Between a compressor's cylinder and its flat valve plate lies a joint that must hold 8 bar. About the cylinder's axis, the seat is a face 57.6 mm across with a liner's flange let into it, 45 mm inside and 52 outside. Four screw bosses, just under 12 mm across, stand on a 52 mm square. Each screw passes through an 8 mm sleeve, and the sleeves hold the gap at 0.85 mm. The metal may reach an estimated 180 °C. The seal must cover both the bore and the joint round the liner's flange, and must stay out of the piston's way. 100,000 are needed a year.

A fixed gap needs a seal with some spring in it, so this is a flat FKM rubber gasket, which stands the heat. It is cut 1 mm thick and squeezed to 0.85, or 15%.

The ring runs from 45.5 to 58 mm across. Its inner edge is cut clear of the 45 mm bore and, when squeezed, bulges about 0.3 mm over it, just above the piston's reach. Its 6.25 mm width covers the liner's flange and the joint outside it. A full square would need more screw force without sealing better.

Four ears, 14 mm wide, reach out to the screws. Their 8.3 mm holes fit over the sleeves and hold the gasket central during assembly. The narrowest rubber beside a hole is 2.85 mm, enough for a clean cut. A steel-rule die cuts the whole outline from sheet in one stroke.

The part in FreeCAD (millimetres):

```python
"""Cylinder gasket."""

import FreeCAD as App
import Part
from FreeCAD import Vector

BORE = 45
HEAD_PITCH = 52
HEAD_SCREWS = [(x * HEAD_PITCH / 2, y * HEAD_PITCH / 2) for x in (-1, 1) for y in (-1, 1)]
GASKET = 1
HEAD_SLEEVE = 8

Z = Vector(0, 0, 1)

# The disc's seam is turned to lie inside an ear
disc = Part.makeCylinder(29, GASKET).rotated(Vector(), Z, 45)

x = HEAD_PITCH * 2 ** 0.5 / 2
r = 14 / 2
outline = Part.Wire([
    Part.LineSegment(Vector(-x, -r, 0), Vector(x, -r, 0)).toShape(),
    Part.Arc(Vector(x, -r, 0), Vector(x + r, 0, 0), Vector(x, r, 0)).toShape(),
    Part.LineSegment(Vector(x, r, 0), Vector(-x, r, 0)).toShape(),
    Part.Arc(Vector(-x, r, 0), Vector(-x - r, 0, 0), Vector(-x, -r, 0)).toShape(),
])
slot = Part.Face(outline).extrude(Vector(0, 0, GASKET))
ears = [slot.rotated(Vector(), Z, angle) for angle in (45, 135)]

holes = [Part.makeCylinder((BORE + 0.5) / 2, GASKET + 2, Vector(0, 0, -1))]
for hx, hy in HEAD_SCREWS:
    holes.append(Part.makeCylinder((HEAD_SLEEVE + 0.3) / 2, GASKET + 2, Vector(hx, hy, -1)))

result = disc.multiFuse(ears).removeSplitter().cut(holes)
Part.show(result)
```
